Under each rotor of a survey drone, this half of a pod houses the speed controller and joins the motor to the arm; 1,200 a year are needed, for use in rain and dust. From the rotor's axis and the seam plane, it supports a motor plate 99.6 mm across from −1.5 to +1.5 mm, with a tongue 35.4 mm wide toward the arm, and meets an upper half of 104 mm diameter, recessed to 102 mm inside for 1.6 mm above the seam. The arm is a tube of 44 mm with a 41 mm bore that ends 56 mm from the axis and rises 3.5°, its centre line meeting the seam plane at 31 mm; two 3.3 mm rivet holes in its underside lie 10 and 25 mm from that end, measured along the centre line; a 76 mm cover with three screws at 31 mm radius closes the underside at −28 mm, a controller of 26 × 46 × 14 mm must pass there, and the rotor lifts with 67 N, proof loaded to 134 N.

With 1,200 a year, a mould is worth its cost, and glass-filled nylon is stiff enough at a 2 mm wall. At proof load the tube's mouth sees 134 × 56 mm = 7.5 N·m, only about 3 MPa in the joined stub.

The seam follows the tube's centre line and then the pod's widest plane, so this half draws straight out of the mould. Its half of a 40.6 mm stub runs 35 mm into the tube, which rings both halves together. Two 3.3 mm holes underneath take rivets. A 1.5 mm tongue laps inside the upper half, and four thin ribs carry the motor plate.

The hatch is 68 mm wide. Three lugs reach in to 27 mm from the axis and carry the screw bosses; the controller's corners reach 26.4 mm, so it just passes.

The model, in CadQuery:

```python
"""Pod lower half. The rotor's axis stands at x = 462 and the seam plane at z = 19; the arm comes from -x, and z points up."""

import math
import cadquery as cq

WHEELBASE = 1500
JOINT_X = 288
ARM_D = 44
ARM_RISE = 3.5
ROOT_TO = 120
RIVET_HOLE = 3.3
POD_RIVETS = (10, 25)
POD_NECK_X = 406
POD_WALL = 2
LAP = 1.5
POD_STUB_D = 40.6
POD_STUB_L = 35
POD_X = WHEELBASE / 2 - JOINT_X
POD_D, POD_Z, POD_TOP, POD_BOTTOM, POD_BARREL, POD_EDGE, POD_MOUTH = 104, 19, 45, -9, 75, 10, 90
POD_HATCH = 68
COVER_SCREW_R = 31
MOTOR_PLATE_T = 3
MOTOR_Z = POD_Z + MOTOR_PLATE_T / 2


def sin(a):
    return math.sin(math.radians(a))


def cos(a):
    return math.cos(math.radians(a))


def tan(a):
    return math.tan(math.radians(a))


def round_about(r, count, start=0):
    return [(r * cos(start + 360 * k / count), r * sin(start + 360 * k / count)) for k in range(count)]


ARM_AXIS = cq.Location((ROOT_TO, 0, 0), (0, 1, 0), -ARM_RISE)  # x runs outward along the tube's centre line, from x = 120
POD_RIVET_SEATS = [((POD_NECK_X - ROOT_TO) / cos(ARM_RISE) - x, 0) for x in POD_RIVETS]
POD_STUB_X, POD_ENTRY = POD_NECK_X - POD_STUB_L, ROOT_TO + POD_Z / tan(ARM_RISE)  # where the tube's axis reaches the pod's equator


def arm_z(x):
    return (x - ROOT_TO) * tan(ARM_RISE)


def pod_body(inset=0):
    """The barrel, its neck and the stub that the tube rings, as one solid; inset gives the inside."""
    stub = [(POD_STUB_X, POD_STUB_D - 0.6), (POD_STUB_X + 3, POD_STUB_D), (POD_NECK_X, POD_STUB_D)]
    runs = [[(POD_STUB_X, POD_STUB_D), (POD_ENTRY, POD_STUB_D)]] if inset else [stub, [(POD_NECK_X, ARM_D), (POD_ENTRY, ARM_D)]]

    low, high = POD_BOTTOM + inset, POD_TOP - inset
    barrel_r, barrel_x = POD_BARREL - inset, POD_D / 2 - POD_BARREL
    high_x = barrel_x + math.sqrt(barrel_r**2 - (high - POD_Z) ** 2)

    # the rounded lower edge touches the floor at edge_x and the barrel at edge_end
    edge_r = POD_EDGE - inset
    edge_drop = low + edge_r - POD_Z
    edge_run = math.sqrt((barrel_r - edge_r) ** 2 - edge_drop**2)
    edge_x = barrel_x + edge_run
    grow = barrel_r / (barrel_r - edge_r)
    edge_end = (barrel_x + edge_run * grow, POD_Z + edge_drop * grow)

    pod = (
        cq.Workplane(cq.Plane((POD_X, 0, 0), (cos(60), sin(60), 0), (sin(60), -cos(60), 0)))
        .moveTo(0, low)
        .lineTo(edge_x, low)
        .tangentArcPoint(edge_end, relative=False)
        .threePointArc((barrel_x + barrel_r, POD_Z), (high_x, high))
        .lineTo(0, high)
        .close()
        .revolve(360, (0, 0, 0), (0, 1, 0))
    )
    for rows in runs:
        rings = [cq.Wire.makeCircle(d / 2 - inset, cq.Vector(x, 0, arm_z(x)), cq.Vector(1, 0, 0)) for x, d in rows]
        pod = pod.union(cq.Workplane(obj=cq.Solid.makeLoft(rings, True)))
    return pod


def under_parting(lift=0, margin=30):
    """All that lies under the seam between the pod's halves."""
    x0, x1, deep = POD_STUB_X - margin, POD_X + POD_D / 2 + margin, POD_BOTTOM - margin
    return (
        cq.Workplane("XZ")
        .polyline([(x0, deep), (x1, deep), (x1, POD_Z + lift), (POD_ENTRY, POD_Z + lift), (x0, arm_z(x0) + lift)])
        .close()
        .extrude(POD_D / 2 + margin, both=True)
    )


def plate_ribs(z, reach):
    """Four ribs on the pod's wall that end on the motor plate at z."""
    spread = 2 * abs(reach) * tan(0.6)
    rib = (
        cq.Workplane("XY", origin=(POD_X + POD_MOUTH / 2 + 5.3, 0, z))
        .rect(10, 1.1)
        .workplane(offset=reach)
        .rect(10 + spread, 1.1 + spread)
        .loft()
        .rotate((POD_X, 0, 0), (POD_X, 0, 1), 45)
    )
    pair = rib.union(rib.rotate((POD_X, 0, 0), (POD_X, 0, 1), 180))
    ribs = pair.union(pair.rotate((POD_X, 0, 0), (POD_X, 0, 1), 90))
    return ribs.intersect(pod_body(POD_WALL / 4))


def pod_skin():
    return pod_body().cut(pod_body(POD_WALL))


COVER_SCREWS = round_about(COVER_SCREW_R, 3)
riveted = True

kept = under_parting().union(pod_body(POD_WALL / 2 + 0.05).intersect(under_parting(LAP)))  # with the tongue that laps inside the upper half
ribs = plate_ribs(MOTOR_Z - MOTOR_PLATE_T, POD_BOTTOM - POD_Z)
half = pod_skin().intersect(kept).union(ribs)

# service hatch, with three lugs
floor = cq.Workplane("XY", origin=(POD_X, 0, POD_BOTTOM))
lugs = floor.polarArray(COVER_SCREW_R + 3, 0, 360, 3).slot2D(14, 8).extrude(2 * POD_WALL, both=True)
hatch = floor.circle(POD_HATCH / 2).extrude(2 * POD_WALL, both=True).cut(lugs)
half = half.cut(hatch)

for x, y in COVER_SCREWS:
    z = POD_BOTTOM + POD_WALL / 2
    boss = cq.Solid.makeCone(3.2, 3, 8, cq.Vector(POD_X + x, y, z))
    bore = cq.Solid.makeCone(1.1, 1.25, 18, cq.Vector(POD_X + x, y, z - 9))
    half = half.union(cq.Workplane(obj=boss)).cut(cq.Workplane(obj=bore))

if riveted:
    rivets = (
        cq.Workplane(cq.Plane(ARM_AXIS))
        .workplane(offset=-ARM_D / 2)
        .pushPoints(POD_RIVET_SEATS)
        .circle(RIVET_HOLE / 2)
        .extrude(5, both=True)
    )
    half = half.cut(rivets)

result = half
```
